When the user relaxes his hand, this part keeps a pipe shear's blade from springing back. It turns on a 6 mm screw in a slot 8.9 mm wide; measure everything from that screw.

The blade's rack is 2.8 mm thick. At rest the seat to be held, of 1.55 mm radius, is 37.9 mm back and 25.1 mm up, and may push with 1,100 N. The blade's own pivot is 21 mm back and 55.5 mm up.

A compression spring of 5.4 mm inside diameter, with a washer of 4.3 mm bore, gives 20 N. Its axis passes 10 mm below and ahead of the screw and points forward and up at 55°. The spring must be guided. Its far seat, square to the axis and 14.5 mm up it from the point nearest the screw, also has to stop the part after 8° of release, counted from its rest on the frame.

To release, the handle pushes at a point 4.3 mm forward and 10.1 mm down. With no tooth in reach, the part rests on the frame 8 mm forward and 8.5 mm up. Oiled, some grit. 50,000 a year.

Four contacts and a bearing on one small flat shape suit pressed and sintered steel, hardened for the tooth and blackened. It needs only two levels: a 2.8 mm arm, as thick as the rack, and a hub 9 mm in diameter and 8.2 mm long that keeps it upright in the slot. The bore is 6.1 mm.

The nose has a 1.5 mm radius to sit in the 1.55 mm seat. With the rack's face hooked by 5°, the load passes about 7 mm from the screw, on the side that turns the nose inward. So the arm works mainly as a strut, and load helps the spring instead of fighting it.

Opposite the arm a flat rod guides the spring. It is 3 mm wide, so its diagonal of 4.1 mm passes the 4.3 mm washer, and shoulders beside it carry the washer. The rod's end is cut to meet the spring's far seat squarely after 8°.

A toe below the hub takes the handle's push, and a horn above it rests on the frame.

The model, in CadQuery:

```python
"""Catch, from its own screw, the front one, with X back and Y up.

It is drawn resting on the frame, 1.5 degrees nearer the rack than when it holds. LEVER_PIVOT, LINK_PIVOT and PAWL are measured from the blade's pivot.
"""

import cadquery as cq
from math import asin, cos, degrees, radians, sin, tan


def polar(length, angle):
    return cq.Vector(length * cos(radians(angle)), length * sin(radians(angle)))


def turned(point, angle):
    """A point turned about the front screw."""
    c, s = cos(radians(angle)), sin(radians(angle))
    return cq.Vector(point.x * c - point.y * s, point.x * s + point.y * c)


LEVER_PIVOT = cq.Vector(-21, -55.5)
CRANK = cq.Vector(21, -3)  # front screw to rear screw
LINK_PIVOT = LEVER_PIVOT + CRANK
LINK_LENGTH, LINK_ANGLE = 46, 53.5
PAWL = LINK_PIVOT + polar(LINK_LENGTH, LINK_ANGLE)
SCREW_BORE = 6
BLADE_T = 2.8
LEVER_OPEN = 51.5
PAWL_FITTED = 16
SPRING_WASHER = (4.3, 8, 0.5)
ROD_ANGLE, ROD_ARM, ROD_SEAT, ROD_HALF = 125, 10, -2, 1.5
ROD_END = ROD_SEAT + SPRING_WASHER[2] + PAWL_FITTED
CATCH_REST, TRIP_FACE, FACE_LEAN = cq.Vector(-8, 8.5), cq.Vector(3.8, -10.3), 87  # from the front screw: where the catch meets the body, and where the lever's tripping face lies while the lever is shut


def on_rod(along, out=0):
    """A point along and outside the pawl spring's axis, from the front screw."""
    return polar(along, ROD_ANGLE) + polar(ROD_ARM + out, ROD_ANGLE + 90)


PIN_D = 3
TOOTH_PITCH = 10.5
TOOTH_HOOK = 5
TOOTH_BACK = 36
PIN_SEAT = 5
CATCH_SEAT = 7
PAWL_ANGLE = degrees(asin(PAWL.y / PAWL.Length))
SEATS = [PAWL_ANGLE + (PIN_SEAT - n) * TOOTH_PITCH for n in range(1, CATCH_SEAT + 1)]


def wedge(centre, radius, first, second):
    """The corner whose flanks run off at two angles, and whose rounding has that centre."""
    return centre - polar(radius / sin(radians(abs(first - second)) / 2), (first + second) / 2), radius


FACES, BACKS = [a - TOOTH_HOOK for a in SEATS], [a - 90 + TOOTH_BACK for a in SEATS]
HUB_D, HUB_LENGTH, CATCH_SEATED, CATCH_TRIP, LAST_HOLD = 9, 8.2, 1.5, 8, 1.7
CATCH_TIP = turned(polar(PAWL.Length, SEATS[-1] - LAST_HOLD) - LEVER_PIVOT, CATCH_SEATED)
CATCH_FLANKS = (FACES[-1] - LAST_HOLD - 4, BACKS[-1] - LAST_HOLD + 6)
CATCH_TOOTH = wedge(CATCH_TIP, PIN_D / 2, *CATCH_FLANKS)
CATCH = [(CATCH_REST - polar(1.5, FACE_LEAN), 0.8), (CATCH_REST + polar(2, FACE_LEAN), 1), ((4, 11), 15), ((15, 18.5), 8), ((26, 18.8), 25),
         (CATCH_TOOTH[0] + polar(9, CATCH_FLANKS[1]), 2), CATCH_TOOTH, (CATCH_TOOTH[0] + polar(15.5, CATCH_FLANKS[0]), 5), ((18, 5.5), 20), ((4.5, -6), 5),
         *[(turned(TRIP_FACE + polar(v, FACE_LEAN), CATCH_TRIP - LEVER_OPEN), 1) for v in (3, -2.3)],
         (on_rod(ROD_SEAT, 3.7), 0.5), (on_rod(ROD_SEAT, ROD_HALF), 0.3),
         *[(turned(on_rod(ROD_END, out), CATCH_TRIP), 0.4) for out in (0.3, -2.3)],
         (on_rod(ROD_SEAT, -ROD_HALF), 0.3), (on_rod(ROD_SEAT, -4.4), 0.3), (on_rod(3, -4.4), 6)]
HOLE_PLAY = 0.1


def rounded(corners):
    """A closed outline with its own radius at each corner."""
    points = [cq.Vector(p) for p, _ in corners]
    outline = cq.Workplane("XY")
    for i, (_, radius) in enumerate(corners):
        corner = points[i]
        back = (points[i - 1] - corner).normalized()
        ahead = (points[(i + 1) % len(points)] - corner).normalized()
        half = back.getAngle(ahead) / 2
        start = corner + back * (radius / tan(half))
        middle = corner + (back + ahead).normalized() * (radius / sin(half) - radius)
        end = corner + ahead * (radius / tan(half))
        outline = outline.lineTo(start.x, start.y) if i else outline.moveTo(start.x, start.y)
        outline = outline.threePointArc((middle.x, middle.y), (end.x, end.y))
    return outline.close()


result = (
    rounded(CATCH)
    .extrude(BLADE_T / 2, both=True)
    .union(cq.Workplane("XY").cylinder(HUB_LENGTH, HUB_D / 2))
    .cut(cq.Workplane("XY").circle((SCREW_BORE + HOLE_PLAY) / 2).extrude(HUB_LENGTH, both=True))
)
```
